Beside the central fin pack of a processor cooler hang four single fins, this one repeated: 200,000 a year. Sizes in mm; x from the processor's centre toward the air inlet, z from the top of the base.
- Pitch 1.68. The next fin inward offers teeth 1.2 wide and 0.4 thick at x = -34 and -12.4, from z = 58.9 to 60.3. This fin must hold on to them until soldered, and offer the same teeth to the next one.
- It is soldered to the base, and to a 6 mm pipe passing crosswise at (x -15, z 26.5).
- A second 6 mm pipe bends past. Keep its path free, along the line from (-14.3, -2) to (-31, 48); it comes in from the side.
- From x = 6 forward a sheet-metal flap lies overhead, its underside at z = 59.3. A wall stands at x = 24.
- Air flows along x.

Four fins are too few for a die that zips fins together, so each is stamped singly from 0.4 mm 1050-H14 aluminium and must locate itself. Four ears, in pairs, grip the two teeth of the next fin with 0.02 mm of play on each face, 0.04 mm in all. They set the 1.68 mm pitch and hold the fin until the solder does.

The fin runs from x = -43 to 20. Its top flanges reach z = 60.3 but stop at x = 5.6, before the flap; forward of that the edge is at 58.9, 0.4 mm under it. Bottom flanges rest on the base. All flanges are folded at an inside radius of 0.4 mm, one sheet thickness.

The crossing pipe gets a 6.2 mm hole with a drawn collar 0.9 mm high, and a 1.6 mm hole above it for solder paste. One slanted slot, 6.8 mm wide and open at the bottom, clears the other pipe's bends. Nickel plating makes the fin solderable.

The part in CadQuery (millimetres):

```python
"""Near inner fin. Four are too few for the zipper die: they are stamped singly, and hooked on by their ears.

Drawn lying down: y is the height over the base (the brief's z), and z runs inward from the fin's outer face.
x is the brief's until the last line, which reverses it: in the result it runs from the processor's centre toward the rear.
"""

from math import asin, atan2, cos, radians, sin, tan
import cadquery as cq

SIDES = (1, -1)
base_t = 4
pipes = {-1: (-14.3, -31, 48), 1: (-23.1, -15, 26.5)}
flat_z = -base_t / 2
fin_t, fin_pitch, fin_h = 0.4, 1.68, 60.3
fin_front, fin_rear, fin_top_rear = 20, -43, -39.5  # front end under the shroud
fin_step = (47.5, 51)
fin_r = 1
flange_back, flange_gap = 2, (-24.7, -21.7)  # the top flanges begin so far from the rear edge, and break here
lock_xs, lock_w = (-34, -12.4), 1.2  # rows of locks: two ears of each fin grip a tooth of the next
ear_w, ear_catch, ear_jaw, ear_play = 0.8, 0.3, 0.45, 0.02
slot_w, paste_w, paste_h = 6.8, 2, 5.2  # slot for a pipe's bend; notch for solder paste, up from the pipe's axis
inner_fold, inner_collar, paste_hole = 0.4, 0.9, (1.6, 4.7)  # the hole carries the paste notch on: across, over the axis
pipe_hole = 6.2
sheet_t = 1
shroud_rear = 6
flap_gap = 0.4
wall_h = fin_h - sheet_t - flap_gap


def outline(workplane, points):
    """A closed wire from corners (x, y) or (x, y, radius); the first corner is sharp."""
    wire = workplane.moveTo(*points[0])
    for i in range(1, len(points)):
        before, corner, after = (cq.Vector(*p[:2]) for p in (points[i - 1], points[i], points[(i + 1) % len(points)]))
        if len(points[i]) > 2:
            back, ahead = (before - corner).normalized(), (after - corner).normalized()
            reach = points[i][2] / tan(back.getAngle(ahead) / 2)
            start, end = corner + back * reach, corner + ahead * reach
            wire = wire.lineTo(start.x, start.y).tangentArcPoint((end.x, end.y), relative=False)
        else:
            wire = wire.lineTo(corner.x, corner.y)
    return wire.close()


def pipe_arch(x, z, r, slant=0):
    """Corners of the round top over a pipe's upper leg, from rear to front, with the paste notch in it."""
    points, neck = [], asin(paste_w / 2 / r)
    for k in (-1, 1):
        flank = radians(90) + k * slant
        mid, far = (flank + neck) / 2, r / cos((flank - neck) / 2)
        corners = [(x + k * far * sin(mid), z + far * cos(mid), r - 0.05), (x + k * paste_w / 2, z + r * cos(neck)), (x + k * paste_w / 2, z + paste_h, 0.45 * paste_w)]
        points += corners[::-k]
    return points


def pipe_slot(side, edge=0):
    """The slanted slot for a pipe's bend, open at the fin's lower edge."""
    low_x, x, z = pipes[side]
    slant = atan2(x - low_x, z - flat_z)
    foot, half = x - (z - edge) * tan(slant), slot_w / 2 / cos(slant)
    return [(foot - half, edge), *pipe_arch(x, z, slot_w / 2, slant), (foot + half, edge)]


def lock_ear(x, k):
    """The ear on side k of the lock at x, from the flange's end round to its tip: (x, depth from the fin's face)."""
    root, flank, jaw = lock_w / 2 + ear_w, lock_w / 2 + 0.1, lock_w / 2 - ear_catch
    near, far = fin_pitch - ear_play, fin_pitch + fin_t + ear_play
    return [(x + k * u, depth) for u, depth in ((root, near - ear_jaw), (jaw, near - ear_jaw), (jaw, near), (flank, near), (flank, far), (jaw, far),
                                                (jaw, far + ear_jaw), (root - 0.1, far + ear_jaw), (root - 0.1, fin_pitch), (root, fin_pitch))]


side = -1

# the inner fins pass under the shroud's flaps
low = fin_h - wall_h
cut = pipe_slot(side, low)
tooth, gap = lock_w / 2, lock_w / 2 + ear_w
teeth = [(x + u, z) for x in lock_xs[::-1] for u, z in ((tooth, wall_h), (tooth, fin_h), (-tooth, fin_h), (-tooth, wall_h))]
corners = [
    (fin_rear, low),
    *cut,
    (fin_front, low),
    (fin_front, wall_h, fin_r),
    *teeth,
    (fin_top_rear, wall_h, fin_r),
    (fin_top_rear, fin_step[1], fin_r),
    (fin_rear, fin_step[0], fin_r),
]
fin = outline(cq.Workplane("XY"), corners).extrude(fin_t)

# flanges
tops = sorted([fin_top_rear + flange_back, *flange_gap, *(x + k * gap for x in lock_xs for k in SIDES), shroud_rear - flap_gap])
feet = [fin_rear + fin_t, cut[0][0] - fin_t, cut[-1][0] + 2 * fin_t, fin_front - fin_t]
for ends, z, way in ((tops, fin_h, -1), (feet, 0, 1)):
    root, inside = z + way * low, z + way * fin_t
    profile = [(root, 0), (z, 0, inner_fold + fin_t), (z, fin_pitch), (inside, fin_pitch), (inside, fin_t, inner_fold), (root, fin_t)]
    for a, b in zip(ends[::2], ends[1::2]):
        fin = fin.union(outline(cq.Workplane("YZ", origin=(a, 0, 0)), profile).extrude(b - a))

# ears
for x in lock_xs:
    for k in SIDES:
        fin = fin.union(cq.Workplane("XZ", origin=(0, fin_h, 0)).polyline(lock_ear(x, k)).close().extrude(fin_t))

# collar and holes for the other pipe
_, pipe_x, pipe_z = pipes[-side]
axis = cq.Workplane("XY", origin=(pipe_x, pipe_z, 0))
fin = fin.union(axis.circle((pipe_hole + fin_t) / 2).extrude(fin_t + inner_collar))
fin = fin.cut(axis.circle(pipe_hole / 2).extrude(fin_t + inner_collar))
fin = fin.cut(axis.moveTo(0, paste_hole[1]).circle(paste_hole[0] / 2).extrude(fin_t + inner_collar))

# x is reversed, so that the flanges point inward once the fin stands in its place
result = fin.mirror("YZ")
```
